Two axle gearboxes of a radio-controlled car are bolted to the same frame, and one shaft must carry the drive from the first to the second.
- Each gearbox ends in a cup with a 12 mm bore and two opposite slots 3.2 mm wide; the cup is 18 mm outside.
- The drive points in the two cups are 160 mm apart. From each, the bore goes 7 mm deeper and the mouth is 9.2 mm toward the middle.
- The cups face each other and may be slightly out of line.
- The shaft goes in as the second gearbox is pushed into place, and nothing else holds it.
- Torque: 3 N m at worst. Speed: up to 9,500 rpm.
- Dust and splashes; 100 a year.

A ball at each end lets the shaft run between cups that are not quite in line. Each ball is 11.9 mm, turned on 12 mm bright bar of quenched and tempered 42CrMo4, so the bar between needs no machining.

The balls stop 1.05 mm short of the cups' floors. That traps the shaft but leaves it about 2 mm of end float for the frame's tolerances.

Behind each ball the shaft thins to 6.5 mm, so it can tilt inside the cup's mouth. This is the weakest section in twist: 16 × 3,000 ÷ (π × 6.5³) = 56 MPa, which is low for this steel. A 2.2 mm fillet joins ball and neck, and the full 12 mm returns 24 mm from the ball's centre.

A 2.98 mm hole through each ball holds a pressed 3 mm dowel that drives in the slots. Both holes are reamed in one jig. Blackening alone would soon rust in the splashes; it protects only while it holds oil, so the shaft is oiled after blackening and wiped with oil again after wet runs.

The model, in FreeCAD:

```python
"""Rear shaft."""

import FreeCAD as App
import Part
from FreeCAD import Vector
from math import atan2, cos, sin, sqrt, tan

MIDDLE_X = 300
REAR_X = 610
GROUND_PRESS = 0.02
CUP_BALL = 18.8
PINION_CUP = 56.2
BALL_D = 12
NECK_D = 6.5
NECK_L = 16
DRIVE_PIN_D = 3
DRIVE_PIN_SEAT = DRIVE_PIN_D - GROUND_PRESS
EY = Vector(0, 1, 0)

BALL_PLAY, NECK_FILLET = 0.1, 2.2
SHOULDER_FILLET = 6


def dogbone(length, bar=BALL_D, far_neck=NECK_D):
    """A shaft with a drive cup's ball at z = 0, and one as large as its bar at z = length."""
    near, far = ((d - BALL_PLAY) / 2 for d in (BALL_D, bar))
    ends = []
    for z, s, r, neck in ((0, 1, near, NECK_D / 2), (length, -1, far, far_neck / 2)):
        def at(x, h):
            return Vector(x, 0, z + s * h)

        # ball, and the fillet that blends it into the neck
        blend = sqrt((r + NECK_FILLET) ** 2 - (neck + NECK_FILLET) ** 2)
        k = r / (r + NECK_FILLET)
        touch = at((neck + NECK_FILLET) * k, blend * k)
        half = atan2(blend, neck + NECK_FILLET) / 2
        blend_mid = at(neck + NECK_FILLET * (1 - cos(half)), blend - NECK_FILLET * sin(half))

        # neck, rounded into the cone that widens to the bar
        turn = atan2(bar / 2 - neck, 8)
        t = SHOULDER_FILLET * tan(turn / 2)
        start = at(neck, NECK_L - t)
        mid = at(neck + SHOULDER_FILLET * (1 - cos(turn / 2)), NECK_L - t + SHOULDER_FILLET * sin(turn / 2))
        end = at(neck + t * sin(turn), NECK_L + t * cos(turn))

        ends.append([
            Part.Arc(at(0, -r), at(r, 0), touch).toShape(),
            Part.Arc(touch, blend_mid, at(neck, blend)).toShape(),
            Part.LineSegment(at(neck, blend), start).toShape(),
            Part.Arc(start, mid, end).toShape(),
            Part.LineSegment(end, at(bar / 2, NECK_L + 8)).toShape(),
        ])
    side = Part.LineSegment(Vector(bar / 2, 0, NECK_L + 8), Vector(bar / 2, 0, length - NECK_L - 8)).toShape()
    axis = Part.LineSegment(Vector(0, 0, length + far), Vector(0, 0, -near)).toShape()
    return Part.Face(Part.Wire([*ends[0], side, *reversed(ends[1]), axis]))


PINION_BALL = PINION_CUP + CUP_BALL
REAR_SHAFT_L = REAR_X - MIDDLE_X - 2 * PINION_BALL
length = REAR_SHAFT_L

shaft = dogbone(length).revolve(Vector(0, 0, 0), Vector(0, 0, 1), 360)
for z in (0, length):
    shaft = shaft.cut(Part.makeCylinder(DRIVE_PIN_SEAT / 2, 2 * BALL_D, Vector(0, BALL_D, z), -EY))

result = shaft
Part.show(result)
```
